- Job: the pole face of a DC clapper magnet in an industrial contactor. It spreads the core's flux toward a swinging armature and holds the coil down.
- Below: a steel core 35 mm across, with an M8 thread in its end. Round it lies a rubber ring, 52 mm outside, which must be pressed 0.6 mm.
- Above: a loose steel boss, 27 mm across, on the same M8 bolt.
- Armature: its underside lies 5.5 mm above the core's end when closed, about 24 mm when open. It reaches at least 35 mm from the core's axis, ahead and to both sides, and has a 31 mm opening on that axis.
- Two brass stops, 7 mm across, stand 0.5 mm below the armature, 23 mm either side of the axis. They strike this part 2.5 million times.
- The yoke's steel leg stands 45 mm from the axis.
- Dusty indoor air, 40 °C.
- 2,000 a year.

The open armature stands about 19 mm above this part, so the pole needs a wide face to start it. A plain S235 disc 60 mm across gives about 2,700 mm² of face over a core of 960 mm². Its edge stays 15 mm from the yoke's leg; a larger disc would come closer and leak more flux past the armature.

The thickness follows from the closed position: 5.5 mm above the core, less the 0.5 mm stops, leaves 5 mm. The stops reach 26.5 mm from the axis, so they land wholly on the flat, inside the 0.4 mm edge chamfer. The disc also covers the 52 mm rubber ring with 4 mm to spare all round.

One 9 mm hole passes the M8 bolt that clamps boss, disc and core together. The disc is drilled and parted from bright bar, then its second face is turned, so both faces seat flat and add little air gap.

The model, in OpenSCAD:

```openscad
// Pole disc.

$fn = 192;

EDGE = 0.4;
CLEAR_8 = 9;  // clearance hole
DISC_D = 60;
DISC_T = 5;
eps = 0.01;

bore = CLEAR_8;
outside = DISC_D;
height = DISC_T;
edge = EDGE;

// Disc standing on z = 0, both rims chamfered.
module disc(d, h, c) {
    r = d / 2;
    rotate_extrude()
        polygon([
            [0, 0], [r - c, 0], [r, c],
            [r, h - c], [r - c, h], [0, h]
        ]);
}

difference() {
    disc(outside, height, edge);
    translate([0, 0, -eps])
        cylinder(d = bore, h = height + 2 * eps);
}
```
